A small gripper turns 90° under an air actuator. The actuator's own shaft must carry no side load, so this housing holds the bearings in which the gripper hangs. Depths are below the actuator's underside, on the turning axis.

- Actuator: 34 mm square, with a 24 mm pilot 1 mm high and through holes for four M3 screws at ±11 mm both ways.
- Bearings: two 6901 (12 × 24 × 6 mm) on the gripper's spindle, which holds their inner rings with the outermost faces at 4 and 24.5 mm.
- Gripper: its top is at 26 mm; its sides are 11 mm from the axis.
- Stop: a 4 mm pin at 13 / 13 mm from the axis, standing 6 mm out below, ends the turn both ways.
- Load: 0.9 N m of tilting, three times that in shocks.
- 400 a year.

The two bearings must share one axis, so I bore 24 mm straight through in one pass. The actuator's pilot enters the same bore and is centred by it.

A straight bore has no shoulders. Two circlip grooves, 25.2 mm across, lie between the bearings, and each bearing goes in from its own end against its clip. The spindle then holds the pair together from outside. The bearings' centres are 14.5 mm apart, so a shock of 2.7 N m puts about 190 N on each, small for a 6901.

Outside, the housing copies the actuator's 34 mm square and is 25 mm high, which leaves 1 mm above the gripper. It is milled from 6061-T6 bar. The M3 threads are 7.5 mm deep, and their drill points end about 1 mm short of the upper groove. From below, a hole 8 mm deep takes the stop pin as a press fit, with 2 mm of wall to the outside.

The part in CadQuery (millimetres):

```python
"""Wrist housing. Z points up from the actuator's top, so the actuator's underside is at z = -20."""

from math import radians, tan
import cadquery as cq

PITCH = {3: 0.5, 4: 0.7, 5: 0.8, 6: 1, 8: 1.25, 10: 1.5, 12: 1.75, 16: 2}  # ISO 261 coarse
WRIST_SIDE = 34
WRIST_H = 20
WRIST_BOX_H = 25
WRIST_SCREWS = [(x, y) for x in (-11, 11) for y in (-11, 11)]
WRIST_SEAT_D = 24
WRIST_BEARING_W = 6
WRIST_BEARING_ZS = (-44.5, -30)
WRIST_CLIP_ZS = (WRIST_BEARING_ZS[0] + WRIST_BEARING_W, WRIST_BEARING_ZS[1] - 1.2)
WRIST_GROOVE, WRIST_GROOVE_ZS = (25.2, 1.3), (WRIST_CLIP_ZS[0] - 0.1, WRIST_CLIP_ZS[1])  # DIN 472 for 24
WRIST_STOP_D = 4
WRIST_STOP_SEAT = 8
GRIPPER_T = 22


def tapped(d, depth):
    """Blind threads, with the tap drill's run-out and point under them."""
    pitch = PITCH[d]
    core, drilled = round(d - pitch + 0.001, 1), depth + 2 * pitch
    return (
        cq.Workplane("XZ")
        .polyline([
            (0, 0),
            (d / 2, 0),
            (d / 2, -depth),
            (core / 2, -depth),
            (core / 2, -drilled),
            (0, -drilled - core / 2 * tan(radians(20))),
        ])
        .close()
        .revolve(360, (0, 0), (0, 1))
    )


WRIST_BOTTOM = -WRIST_H - WRIST_BOX_H
WRIST_STOP = (-(GRIPPER_T + WRIST_STOP_D) / 2, (GRIPPER_T + WRIST_STOP_D) / 2)  # the gripper cap's sides meet this pin at both ends of the turn

housing = (
    cq.Workplane("XY", origin=(0, 0, WRIST_BOTTOM))
    .rect(WRIST_SIDE, WRIST_SIDE)
    .extrude(WRIST_BOX_H)
    .edges("|Z")
    .fillet(3)
    .faces(">Z")
    .workplane()
    .hole(WRIST_SEAT_D)
    .edges(cq.selectors.RadiusNthSelector(-1))
    .chamfer(0.4)
)

groove_d, groove_w = WRIST_GROOVE
for z in WRIST_GROOVE_ZS:
    housing = housing.cut(
        cq.Workplane("XY", origin=(0, 0, z)).circle(groove_d / 2).extrude(groove_w)
    )

screw_hole = tapped(3, 7.5)
for x, y in WRIST_SCREWS:
    housing = housing.cut(screw_hole.translate((x, y, -WRIST_H)))

housing = housing.cut(
    cq.Workplane("XY", origin=(*WRIST_STOP, WRIST_BOTTOM))
    .circle((WRIST_STOP_D - 0.02) / 2)
    .extrude(WRIST_STOP_SEAT)
)

result = housing
```
